Two identical bushes guide the piston shaft of a vacuum valve's air cylinder, one from each end of the same bore. At 60 valves a year we need 120.

- Bore: 25 mm diameter and 82 mm long, in an aluminium housing that may reach 65 °C. Heights are from its lower end.
- Shaft: hardened and ground steel, 19.96 mm, sliding 76.5 mm each way.
- An O-ring with a 3 mm cord seals the shaft at 41 mm and needs 4 mm of length between the bushes. Air at 6.9 bar reaches it from above.
- Beyond the bore's upper end, the piston leaves a space 32 mm across and 2.5 mm high. Beyond the lower end, moving parts come within 4.2 mm.
- The linkage can push the shaft sideways with 1.0 kN, 117 mm below the bore.
- Life between overhauls: 11,000 cycles, or 11,000 × 0.153 = 1.7 km of sliding. No oil may be relied on.

Side load on an overhanging shaft decides the length of these bushes. They are of cast CuSn12, a tin bronze that is softer than the shaft, so wear falls on the cheaper part, with graphite plugs over about a quarter of the bore's surface. Plain CuSn12 needs oil or grease, and here none may be relied on: dry, at the 4.9 MPa worked out below, it wears fast and can score the shaft. The plugs rub a film of graphite onto the shaft instead, and such bushes commonly run dry at over 10 MPa when they slide slowly. A bush maker fits the plugs in the usual staggered pattern, clear of the ends, before the last cut. They so lie flush, and the model below draws bronze and plugs as one solid.

- **Length:** 39 mm each in the bore leaves 82 − 78 = 4 mm for the O-ring. With the collar each bush guides over 41 mm, and their middles are 45 mm apart. The lower one then carries 1.0 × (135.5 + 45) / 45 = 4.0 kN, or 4,000 / (20 × 41) = 4.9 MPa on average. Dry wear is to be tested.
- **Collar:** 31 mm across and 2 mm thick, it stops the bush at the right depth and so sets the seal's groove. It fits the space under the piston.
- **Press fit:** 25.05 mm in 25 mm. At 65 °C the aluminium outgrows the bronze by only about 0.006 mm, so the bush stays tight.
- **Bore:** made 20.05 mm, because pressing in closes it by up to about 0.05 mm. At least 0.04 mm of play remains.
- **Edges:** 0.3 mm chamfers at both ends.

CAD program (build123d, mm):

```python
"""Guide bush, cast CuSn12 with graphite plugs; they lie flush and are drawn as one solid with the bronze."""

from build123d import *

SHAFT_D, GUIDE_OD, GUIDE_L, GUIDE_FIT, GUIDE_EDGE = 20, 25, 39, 0.05, 0.3
COLLAR_D = 31
COLLAR_T = 2
GUIDE_BORE = SHAFT_D + GUIDE_FIT  # closes as the bush is pressed in
FROM_AXIS = (Align.MIN, Align.MIN)


def ring(outer, inner, z, height):
    """A ring about the z axis, from z upward."""
    with BuildPart() as turned:
        with BuildSketch(Plane.XZ), Locations((inner / 2, z)):
            Rectangle((outer - inner) / 2, height, align=FROM_AXIS)
        revolve(axis=Axis.Z)
    return turned.part


with BuildPart() as bush:
    add(ring(GUIDE_OD + GUIDE_FIT, GUIDE_BORE, 0, GUIDE_L))
    add(ring(COLLAR_D, GUIDE_BORE, -COLLAR_T, COLLAR_T))
    chamfer([edge for end in (0, -1) for edge in bush.faces().sort_by(Axis.Z)[end].edges()], GUIDE_EDGE)

result = bush.part
```
